This plate closes the front of a field robot's body and ties its frame to the front wheel suspension. One is needed a year.

Datum: middle of the bottom edge, x across, z up.

- The body is 500 mm wide and 162 mm high.
- Four 40 × 40 mm rails butt against the back, with M8 threads at x ±230, z 20 and 142.
- Two 120 mm fans sit behind it at x ±120, z 67. Their inlet rings, 117.4 mm across, pass through; their 5.5 mm screws lie on a 105 mm square.
- Two M12 × 1.5 cable glands, 15 mm across flats, enter from behind at x ±42, z 80.
- Suspension carriers lie against both side edges. They have M6 clearance holes at z 12, 54, 108 and 150, and 5 mm dowels at z 34 and 128.
- Each carrier brings up to 480 N upward and 190 N m of tilting.
- Outdoors, dry, dusty. Keep it light.

The side edges set the thickness. They must take M6 threads and 5 mm dowels, and 10 mm plate leaves 2 mm beside each thread. It is 6061-T6, laser-cut, then pocketed, drilled, tapped and reamed in both ends.

The fan openings are 118 mm, which clears the inlet rings by 0.3 mm all round. They leave a strip only 8 mm high along the bottom edge. The tilting moment over the outer screws is 190 N m / 138 mm = 1.4 kN; on 8 × 10 mm that is 17 MPa, so the strip can stay.

Between the fans the plate is lightly stressed. Two pockets, 112 mm wide and 7.5 mm deep, take weight out and leave a 2.5 mm skin. The 24 mm band between them keeps its full thickness, so that the two glands have a flat seat and grip on their whole 8 mm thread. The pockets have 12 mm corners.

The model, in FreeCAD:

```python
"""Front end plate, lying flat: y runs up the plate, with the bottom edge at y = 340, and z runs from the back face at 0 to the front."""

import FreeCAD as App
import Part
from FreeCAD import Vector

CLEAR = {2: 2.2, 3: 3.4, 4: 4.5, 5: 5.5, 6: 6.6, 8: 9}  # clearance holes, ISO 273
PITCH = {2: 0.4, 3: 0.5, 4: 0.7, 5: 0.8, 6: 1, 8: 1.25, 10: 1.5, 12: 1.75, 16: 2}
HALF_W = 250
END_PLATE_BOLTS, END_PLATE_DOWELS, CARRIER_DOWEL = (352, 394, 448, 490), (374, 468), (5, 20)
CARRIER_TAIL_T = 9
RAIL = 40
END_T = 10
FLOOR_Z = 340
DECK_Z = 505
SHEET_T = 3
BODY_H = DECK_Z - SHEET_T - FLOOR_Z
RAIL_X = HALF_W - RAIL / 2
RAIL_ZS = (FLOOR_Z + RAIL / 2, FLOOR_Z + BODY_H - RAIL / 2)
END_POCKET_DEEP = 7.5
FRONT_POCKETS = ((379, 58), (462, 60))  # middle and height, below and above the glands
FAN_AT = (120, 407)
FAN_S = 120
FAN_PITCH = 105
FAN_OPENING = 118
FAN_SCREW = 5.5
LEAD_HOLES = {"front": (42, 420), "rear": (80, 420)}
GLAND_D = 12
X = Vector(1, 0, 0)
SIDES = (1, -1)


def grid(x, y):
    return [(i * x / 2, j * y / 2) for i in SIDES for j in SIDES]


def drill(mouths, along, d, depth):
    """Blind holes from these mouths, ending in the drill's point."""
    tools = []
    for mouth in mouths:
        hole = Part.makeCylinder(d / 2, depth, mouth, along)
        tip = Part.makeCone(d / 2, 0, 0.3 * d, mouth + along * depth, along)
        tools.append(hole.fuse(tip))
    return tools


def tap(mouths, along, d, depth):
    """Blind threads of this depth; the core hole runs two pitches further."""
    core, end = round(d - PITCH[d], 1), depth + 2 * PITCH[d]
    threads = [Part.makeCylinder(d / 2, depth, mouth, along) for mouth in mouths]
    return [thread.fuse(hole) for thread, hole in zip(threads, drill(mouths, along, core, end))]


def plate_holes(spots, d):
    return [Part.makeCylinder(d / 2, END_T + 2, Vector(x, y, -1)) for x, y in spots]


def both(*spots):
    return [(s * x, y) for x, y in spots for s in (SIDES if x else (1,))]


def pocket(z, width, height, r):
    box = Part.makeBox(width, height, END_POCKET_DEEP, Vector(-width / 2, z - height / 2, 0))
    corners = [e for e in box.Edges if abs(e.CenterOfMass.z - END_POCKET_DEEP / 2) < 1e-6]
    return box.makeFillet(r, corners)


def end_plate_holes(end):
    d, length = CARRIER_DOWEL
    tools = plate_holes(both(*[(RAIL_X, z) for z in RAIL_ZS]), CLEAR[8])
    tools += plate_holes(both(LEAD_HOLES[end]), GLAND_D)
    for s in SIDES:
        tools += tap([Vector(s * HALF_W, z, END_T / 2) for z in END_PLATE_BOLTS], X * -s, 6, 13)
        tools += drill([Vector(s * HALF_W, z, END_T / 2) for z in END_PLATE_DOWELS], X * -s, d, length - CARRIER_TAIL_T + 1)
    return tools


plate = Part.makeBox(2 * HALF_W, BODY_H, END_T, Vector(-HALF_W, FLOOR_Z, 0))
cuts = plate_holes(both(FAN_AT), FAN_OPENING)
cuts += plate_holes(both(*[(FAN_AT[0] + x, FAN_AT[1] + z) for x, z in grid(FAN_PITCH, FAN_PITCH)]), FAN_SCREW + 0.3)
cuts += [pocket(z, 2 * FAN_AT[0] - FAN_S - 8, height, 12) for z, height in FRONT_POCKETS]
cuts += end_plate_holes("front")

result = plate.cut(cuts)
Part.show(result)
```
